A tool clamp swivels on this pin in the aluminium fork of a torque reaction arm. Measured from the arm's centre plane, the fork's lugs run from 14.1 to 21 mm on both sides, with reamed bores of 14.5 mm on one side and 13.5 mm on the other. The outer faces have flat seats 20 mm in diameter. The 14.5 mm bore is chamfered 0.5 mm at its outer mouth, the 13.5 mm bore 0.25 mm at its inner one. Between the lugs, two bronze bushes of 14 mm bore each cover 2 to 14 mm from the plane. Each tightening twists the clamp against the fork with 207 Nm, or 5.9 kN in opposite directions at the lugs. The pin must not turn or fret in the fork. A cap with an M6 screw closes the smaller side. Annual quantity is 150, for a dusty hall.

Bending and wear in the bushes decide the steel. Taking each bush's force at its centre, 8 mm out, gives 5.9 kN x 9.5 mm = 56 Nm. On a 14 mm journal that is about 210 MPa, a high-side figure because the real force spreads along the bush. I turn the pin from 42CrMo4, harden it and grind it.

Each lug gets a seat 0.03 mm over its bore: 14.53 and 13.53 mm. The press fit stops turning and fretting. The steps let the small end pass the larger lug untouched, so both seats engage only at the end of the stroke. Between them the journal is 13.96 mm, with 0.04 mm of running play.

A head 17 mm in diameter and 2 mm thick stops the pin at 42 mm under the head, level with the far seat. A 0.5 mm radius eases the corner below it. The other end has an M6 thread 14 mm deep for the cap.

CAD program (CadQuery, mm):

```python
"""Wrist pin."""

import cadquery as cq

LEAD = 0.5  # lead-in chamfer
RUN = 0.04  # play of a pin in its bushes
PRESS = 0.03  # interference of a ground pin in a reamed bore
END_PLAY = 0.2
PITCHES = {3: 0.5, 4: 0.7, 6: 1, 8: 1.25, 10: 1.5}
CORES = {3: 2.5, 4: 3.3, 6: 5, 8: 6.8, 10: 8.5}
BUSH_T = 1
WRIST_PIN_D = 14
FAR_LUG_BORE, NEAR_LUG_BORE = 14.5, 13.5
PIN_SEAT = 21
PIN_HEAD_D = 17
PIN_HEAD_T = 2
WRIST_SCREW = 6
WRIST_THREAD_L = 14
NECK_W = 26
WRIST_SLOT = NECK_W + 2 * BUSH_T + END_PLAY


def drill_depth(size, length):
    return length + 3 * PITCHES[size]


def wrist_pin_shank():
    """Radius and height, from under the head: seat in the far lug, journal, seat in the near lug."""
    far, journal, near = (FAR_LUG_BORE + PRESS) / 2, (WRIST_PIN_D - RUN) / 2, (NEAR_LUG_BORE + PRESS) / 2
    first, second = PIN_SEAT - WRIST_SLOT / 2, PIN_SEAT + WRIST_SLOT / 2
    return [(far, 0), (far, first - LEAD), (journal, first), (journal, second - LEAD), (near, second), (near, 2 * PIN_SEAT - LEAD), (near - LEAD, 2 * PIN_SEAT)]


pin = (
    cq.Workplane("XZ")
    .polyline([(0, 0), *wrist_pin_shank(), (0, 2 * PIN_SEAT)])
    .close()
    .revolve(360, (0, 0), (0, 1))
    .union(cq.Workplane("XY").circle(PIN_HEAD_D / 2).extrude(-PIN_HEAD_T))
)
pin = (
    pin.edges("%CIRCLE")
    .filter(lambda e: abs(e.Center().z) < 1e-4)
    .sort(lambda e: e.radius())[0]
    .fillet(LEAD)
)
pin = pin.faces("<Z").edges().chamfer(LEAD)

result = (
    pin.faces(">Z")
    .workplane(origin=(0, 0, 2 * PIN_SEAT))
    .cboreHole(CORES[WRIST_SCREW], WRIST_SCREW, WRIST_THREAD_L, drill_depth(WRIST_SCREW, WRIST_THREAD_L))
)
```
